Design the outer skin of the rear one of two cabinet doors on a parcel robot. The doorway is 420 wide and 623 high, and the two doors share it, flush with the robot's side. Seen from outside, this one hangs at the right. 300 a year.

Datum: the door's lower hinge corner, 2.5 from the jamb and 2 above the sill; u runs toward the other door. The door is 16 thick over all.

From inside it receives:
- two panes 140 x 278, centred at u 110, heights 155 and 447
- two hinge cups, 35 diameter and 11.5 deep, at u 21.5, heights 60 and 471
- a stiffening ladder, with uprights at u 12 to 32 (heights 92 to 438) and 182 to 202 (heights 3 to 515) and 12 mm crossbars at heights 9 and 301
- nine M3 weld studs, which hold the door's inner frame
- a 3 mm aluminium lock plate, welded into the top free corner at u 134 to 204.5, heights 589.5 to 616.5
- a finger cup, open 19 x 58, centred at u 192, height 550.

People pull there with up to 300 N. Parcels must be visible.

This is a shallow tray: a face with four flanges, 16 mm deep, that hides the hinge cups and the ladder. I fold it from 1.5 mm 5052, which keeps the door light and takes welded studs.

At 206 x 618 it leaves 3 mm to the other door and 3 mm at the top. The upright flanges run on past the bends to close the corners.

The windows are 132 x 270, so each pane laps the sheet by 4 mm all round, enough for glazing tape. That leaves 44 mm on the hinge side, where the cups need up to u 39, 30 mm on the other for the ladder's upright, and a 22 mm bar over the upper crossbar.

The finger slot is only 14 mm wide, centred at u 189.5. The cup runs 5 mm further behind the skin, toward the free edge. Fingertips hook behind the sheet there, so the pull goes into the folded edge and not into the cup's glue.

The part in CadQuery (millimetres):

```python
"""Rear door skin."""

import cadquery as cq

THIN = 1.5
DOOR_W = 206
DOOR_H = 618
DOOR_T = 16
WINDOW_U, WINDOW_H, WINDOW_R, WINDOW_Z = (44, 176), 270, 9, (155, 447)
PULL_U = 189.5
PULL_Z = 550
PULL = (14, 58)


def folded(plane, width, length):
    """A sheet folded to a channel, open toward -x: width over the flanges, length along the plane's normal."""
    bend = 2 * THIN
    return (
        cq.Workplane(plane)
        .moveTo(-DOOR_T, 0)
        .lineTo(-bend, 0)
        .tangentArcPoint((0, bend), relative=False)
        .lineTo(0, width - bend)
        .tangentArcPoint((-bend, width), relative=False)
        .lineTo(-DOOR_T, width)
        .lineTo(-DOOR_T, width - THIN)
        .lineTo(-bend, width - THIN)
        .tangentArcPoint((-THIN, width - bend), relative=False)
        .lineTo(-THIN, bend)
        .tangentArcPoint((-bend, THIN), relative=False)
        .lineTo(-DOOR_T, THIN)
        .close()
        .extrude(length)
    )


def make_rear_door_skin():
    bend = 2 * THIN
    skin = folded(cq.Plane.named("XY", (0, -DOOR_W, bend)), DOOR_W, DOOR_H - 2 * bend)
    skin = skin.union(folded(cq.Plane.named("XZ", (0, -bend, 0)), DOOR_H, DOOR_W - 2 * bend))
    for y in (-THIN, -DOOR_W):  # the upright flanges run on to close the corners
        flange = cq.Workplane("XY").box(DOOR_T - bend, THIN, DOOR_H - 1, centered=False)
        skin = skin.union(flange.translate((-DOOR_T, y, 0.5)))

    windows = (
        cq.Workplane("YZ")
        .pushPoints([(-sum(WINDOW_U) / 2, z) for z in WINDOW_Z])
        .rect(WINDOW_U[1] - WINDOW_U[0], WINDOW_H)
        .extrude(-THIN)
        .edges("|X")
        .fillet(WINDOW_R)
    )
    pull = (
        cq.Workplane("YZ")
        .center(-PULL_U, PULL_Z)
        .rect(*PULL)
        .extrude(-THIN)
        .edges("|X")
        .fillet(3)
    )
    return skin.cut(windows).cut(pull)


result = make_rear_door_skin()
```
